- Lets a user set a panel meter's pointer to zero with a screwdriver, from the front.
- Datum: the bezel's front face, on the screw's axis; depths run backward, mm.
- Bezel: recess 6.7 across and 0.9 deep, then a 4.4 hole through to depth 1.9. The screw must turn there without falling out, and its head may not stand proud.
- Zero lever: 0.3 brass at depth 4.5 to 4.8, pivoted 7.3 above the screw's axis. It has a slot 1.8 wide that points at its pivot. The screw must swing it at least 8° each way.
- The lever carries the meter's current, so it must not be connected to anything a user touches.
- Behind, the pointer's balance weights swing from depth 7.9.
- Load: only the lever's friction, a few turns in the meter's life.
- Number: 200 a year.

Turning the screw has to push the lever sideways, so its end carries an off-centre pin. The pin sits 1.45 mm off the axis and is 1 mm thick, enough for the lever's friction. The lever's designer is asked to narrow the slot from 1.8 to 1.3 mm, which leaves the pin 0.15 mm of play each way. The 4 mm shank also has 0.2 mm of play each way in its 4.4 mm hole, and the lever's friction can push the screw back by that much. After both plays the pin is sure to move the lever by (1.45 - 0.15 - 0.2) / 7.3 = 0.151 rad, or 8.6° each way.

In the 1.8 mm slot, a 1.5 mm pin 1.2 mm off the axis would be sure of only (1.2 - 0.15 - 0.2) / 7.3 = 0.116 rad, or 6.7°, and miss the 8° by 1.3°. Even a pin level with the shank's side would reach only (2 - 0.9 - 0.2) / 7.3 = 0.123 rad, or 7.1°, there. The screw therefore needs the narrower slot: in the 1.8 mm one, its own pin would also give only 6.7°.

The pin's far side reaches 1.95 mm from the axis, just inside the 4 mm shank. A push-on clip can therefore pass over the pin and grip the shank behind the bezel. The shank leaves 2.1 mm for the clip.

The pin ends at depth 5.8, 1 mm past the lever and well short of the balance weights. A 0.3 mm chamfer leads it into the slot.

The head is 6.2 mm across and 0.9 mm high, flush with the bezel, with a slot 0.7 mm wide. PA12 keeps the lever's current away from the screwdriver. At 200 a year it is laser-sintered.

CAD program (OpenSCAD, mm):

```openscad
// Zero screw. The bezel's front face is at z = 11 and z runs forward: depth = 11 - z.

$fn = 96;

METER_T = 11;
ZERO_HEAD = 6.2;
ZERO_SHANK = 4;
ZERO_SEAT = 10.1;
ZERO_PIN = 1;  // for a slot 1.3 wide in the zero lever
ECCENTRIC = 1.45;
ZERO_END = 7;
ZERO_TIP = 5.2;
PIN_CHAMFER = 0.3;
SLOT_L = 4.5;
SLOT_W = 0.7;
SLOT_DEPTH = 0.5;
eps = 0.01;

module rod(d, low, high) {
    translate([0, 0, low])
        cylinder(d = d, h = high - low);
}

module block(w, h, low, high) {
    translate([-w / 2, -h / 2, low])
        cube([w, h, high - low]);
}

module pin() {
    r = ZERO_PIN / 2;
    // leads the pin into the lever's slot
    rotate_extrude()
        polygon([
            [0, ZERO_TIP],
            [r - PIN_CHAMFER, ZERO_TIP],
            [r, ZERO_TIP + PIN_CHAMFER],
            [r, ZERO_END + eps],
            [0, ZERO_END + eps]
        ]);
}

difference() {
    union() {
        rod(ZERO_HEAD, ZERO_SEAT, METER_T);
        rod(ZERO_SHANK, ZERO_END, ZERO_SEAT + eps);
        translate([0, -ECCENTRIC, 0])
            pin();
    }
    block(SLOT_L, SLOT_W, METER_T - SLOT_DEPTH, METER_T + eps);
}
```
